Cooling air passes through the cast lantern between a vacuum pump and its motor, and the lantern's openings are wide enough for fingers. A guard inside must let the air through and keep fingers from the coupling and its fan.

- It stands for good on a mild-steel ring, 212 mm outside, 164 mm inside and 3 mm thick. Stations count from this ring's face toward the motor.
- It enters through a 214 mm bore. The motor's spigot ends at 170 mm.
- The fan turns at a radius of 94.6 mm, from 14.7 to 38.7 mm, and blows outward.
- The lantern's outlet vents lie from 0.5 to 22.5 mm, its inlet slots from 114.5 to 131.5 mm.
- ISO 13857 asks for 10 mm of distance behind slots over 4 and up to 6 mm wide, and 20 mm behind slots up to 8 mm.
- It bears only its own weight, in air of 5 to 40 °C.
- 400 pieces a year.

The 214 mm bore decides the slots. A sleeve of 212 mm outside has its outer face 106 - 94.6 = 11.4 mm from the fan, enough for slots up to 6 mm. Slots of 8 mm would need a radius of 114.6 mm, and that sleeve would not go in. I make them 5.5 mm wide.

There are two rows of 71 slots, each 36 mm long. One row runs from 4 to 40 mm and so spans the whole fan; the other, from 105 to 141 mm, lies behind the inlet slots. Each row opens 71 × 5.5 × 36 = 14,100 mm².

The sleeve is 1.5 mm mild steel: the slots are laser-cut in a flat strip, which is rolled and welded shut, then welded to its ring and zinc plated. The pitch would take 72 slots. Leaving one out gives the seam a plain strip about 13 mm wide.

At 168 mm long, the sleeve ends 2 mm short of the motor's spigot, too narrow a gap for a finger.

The model, in CadQuery:

```python
"""Coupling guard. A slotted sleeve with a welded seam, that keeps fingers from fan and coupling."""

import cadquery as cq

LANTERN_L = 311
MOTOR_SEAT_L = 5
SEAL_WALL_Z = 134
INTAKE_Z = 260
GUARD_D = 212
GUARD_T = 1.5
GUARD_SLOTS = 72
GUARD_SLOT_W = 5.5
GUARD_SLOT_L = 36
GUARD_FOOT_T = 3
GUARD_Z = SEAL_WALL_Z + GUARD_FOOT_T
GUARD_L, GUARD_ROWS = LANTERN_L - MOTOR_SEAT_L - GUARD_Z - 1, (4, INTAKE_Z - GUARD_Z - GUARD_SLOT_L / 2)


guard = cq.Workplane("XY").circle(GUARD_D / 2).circle(GUARD_D / 2 - GUARD_T).extrude(GUARD_L)

for z in GUARD_ROWS:
    slots = (
        cq.Workplane("XY", origin=(0, 0, z))
        .polarArray(GUARD_D / 2, 270 + 360 / GUARD_SLOTS, 360 / GUARD_SLOTS, GUARD_SLOTS - 1, fill=False)
        .rect(4 * GUARD_T, GUARD_SLOT_W)
        .extrude(GUARD_SLOT_L)
    )
    guard = guard.cut(slots)

result = guard
```
